The open front end of a thin aluminium arm needs closing, and its walls need backing. The arm is a square tube with an 8 mm bore and 1 mm walls.

A tilting head hangs on an M3 bolt that crosses the tube from side to side, 6 mm behind the open end. To give the hinge its friction, a lock nut squeezes the two side walls with about 100 N, and they must not cave in. A 2 mm spring pin crosses the tube in the same direction, 6 mm further back. Bolt and pin are to bear on the metal, not on your part.

The bore is free for another 200 mm. Hands come near, so the end must be smooth. Five a year.

The walls must not cave in under 100 N, so the plug nearly fills the bore: 7.8 mm square in 8 mm. The 0.1 mm left on each side takes the glue.

It is 20 mm long, from flush with the tube's end to 14 mm behind the bolt, so it backs the walls round both cross holes. Two edges at the inner end are chamfered 0.8 mm to start it in the tube.

The holes are larger than what passes through them: 3.4 mm for the M3 bolt and 2.4 mm for the 2 mm pin. Both then bear on the aluminium, and small errors in gluing don't matter. Between the holes 3.1 mm of material is left.

It is printed solid in PETG with the holes upright, so they come out round.

CAD program (build123d, mm):

```python
"""Boom plug. Closes the boom and backs its walls at the pivot, which is the origin."""

from build123d import *

CLEAR = {2.2: 2.5, 2.5: 2.8, 3: 3.4, 3.5: 3.9, 4: 4.5, 6: 6.6}
BOOM_NOSE = 6
KEY = 7.8
BOOM_PLUG_L = 20
STOP_PIN_D = 2
STOP_PIN_R = 6

with BuildPart() as plug:
    with BuildSketch() as shape:
        with Locations((BOOM_NOSE, 0)):
            Rectangle(BOOM_PLUG_L, KEY, align=(Align.MAX, Align.CENTER))
        chamfer(shape.vertices().group_by(Axis.X)[0], 0.8)
    extrude(amount=KEY / 2, both=True)
    Hole(CLEAR[3] / 2)
    with Locations((-STOP_PIN_R, 0)):
        Hole(STOP_PIN_D / 2 + 0.2)

result = plug.part
```
